- The disc that shuts a 38.1 mm vacuum port.
- Seat: flat, from 38.7 to 46 mm across. When shut, the gate's front face stops 0.2 mm short of it.
- It carries an FKM ring, 39 mm bore and 2.5 mm cord, which must stay in place when the port is open and vented. No air may stay trapped behind it.
- It hangs on a 3.96 mm cross pin, 6.9 mm behind the front face. Carriage ears occupy the pin from 8.7 mm outward on each side of the middle; a spring needs the middle 10 mm.
- When open, its centre is parked 42.9 mm from the port's axis, and the bore must be clear.
- Up to 640 N between pin and seat; 150 °C baking.
- Lathe without a face-grooving tool; 400 a year.

The parked position limits the radius to 42.9 − 19.05 = 23.85 mm, so the disc is 47 mm across. It is 2.7 mm thick.

The ring lies in a dovetail on a 42 mm line, in the middle of the seat's width. The 2.2 mm mouth is narrower than the cord and holds it. At 1.75 mm deep, plus the 0.2 mm gap, the groove leaves 1.95 mm for a 2.5 mm cord: 22% squeeze. Two slots through both lips vent it. The floor is milled in circles, since the lathe can't groove a face.

Under the groove 0.95 mm of metal remains. The 640 N spread round the ring bends it to about 60 MPa at the groove's inner edge.

Two bosses, each 3.5 mm thick, carry the pin and leave 10.2 mm between them for the spring. I mill them from the solid behind the turned disc, because welding them on would warp the sealing side. 304 suits vacuum and baking.

CAD program (FreeCAD, mm):

```python
"""Gate."""

import math

import FreeCAD as App
import Part
from FreeCAD import Vector

EDGE, PLAY, SIDE = 0.3, 0.04, 0.1      # edge break; running play on a diameter; play beside a link
GATE_D, GATE_T = 47, 2.7
GATE_RING, GATE_CORD = 39.5, 2.5                          # 22% squeeze
DOVE_MOUTH, DOVE_ROOT, DOVE_DEEP, DOVE_WALL, DOVE_LIP = 2.2, 3.4, 1.75, 45, 0.15      # both lips close over the cord's middle
DOVE_VENT = 1.5                                           # slots through both lips vent the groove, and let a pick under the ring
PIN_D = 4
EYE, PIN_UP, LUG_W = 3.7, 4.2, 3.5                        # radius round the centre pin; its height over the gate's back
TOGGLE_Z = 12.3
EAR_W = 3.5
BEAR = PLAY / 2                                           # eyes lie this much further out, so that play costs no squeeze
EAR_Z = TOGGLE_Z - SIDE
LUG_Z = EAR_Z - EAR_W - SIDE

DOVE_R = (GATE_RING + GATE_CORD) / 2
DOVE_EDGE = DOVE_MOUTH / 2 + DOVE_LIP - DOVE_LIP / math.tan(math.radians(DOVE_WALL / 2))
DOVE_KNEE = (DOVE_ROOT / 2 - DOVE_EDGE) * math.tan(math.radians(DOVE_WALL))


def dove_side(s):
    """One side of the groove, from the top down: three points of the lip's round, then knee and root."""
    wall = math.radians(DOVE_WALL)
    mid = DOVE_MOUTH / 2 + DOVE_LIP
    return [Vector(DOVE_R + s * x, 0, z) for x, z in (
        (mid, 0),
        (DOVE_MOUTH / 2, -DOVE_LIP),
        (mid - DOVE_LIP * math.sin(wall), -DOVE_LIP * (1 + math.cos(wall))),
        (DOVE_ROOT / 2, -DOVE_KNEE),
        (DOVE_ROOT / 2, -DOVE_DEEP))]


# disc with its groove, revolved from a half section
inner, outer = dove_side(-1), dove_side(1)
edges = Part.makePolygon([Vector(0, 0, -GATE_T), Vector(0, 0, 0), inner[0]]).Edges
edges.append(Part.Arc(inner[0], inner[1], inner[2]).toShape())
edges += Part.makePolygon(inner[2:] + outer[:1:-1]).Edges
edges.append(Part.Arc(outer[2], outer[1], outer[0]).toShape())
edges += Part.makePolygon([outer[0],
                           Vector(GATE_D / 2 - EDGE, 0, 0),
                           Vector(GATE_D / 2, 0, -EDGE),
                           Vector(GATE_D / 2, 0, -GATE_T),
                           Vector(0, 0, -GATE_T)]).Edges
gate = Part.Face(Part.Wire(edges)).revolve(Vector(0, 0, 0), Vector(0, 0, 1), 360)

# vent slots, open at the rim
r = DOVE_VENT / 2
x0, x1 = DOVE_R - DOVE_ROOT / 2, GATE_D / 2 + DOVE_VENT
start, end = Vector(x0, -r, -DOVE_VENT), Vector(x0, r, -DOVE_VENT)
edges = Part.makePolygon([start, Vector(x1, -r, -DOVE_VENT), Vector(x1, r, -DOVE_VENT), end]).Edges
edges.append(Part.Arc(end, Vector(x0 - r, 0, -DOVE_VENT), start).toShape())
slot = Part.Face(Part.Wire(edges)).extrude(Vector(0, 0, 2 * DOVE_VENT))
gate = gate.cut(slot)
gate = gate.cut(slot.rotated(Vector(0, 0, 0), Vector(0, 0, 1), 180))

# bosses
lugs = [Part.makeBox(2 * EYE, LUG_W, PIN_UP + EYE, Vector(-EYE, y, -GATE_T - PIN_UP - EYE))
        for y in (-LUG_Z, LUG_Z - LUG_W)]
gate = gate.multiFuse(lugs).removeSplitter()

pin = Part.makeCylinder(PIN_D / 2, GATE_D, Vector(0, -GATE_D / 2, -GATE_T - PIN_UP - BEAR), Vector(0, 1, 0))
result = gate.cut(pin)
Part.show(result)
```
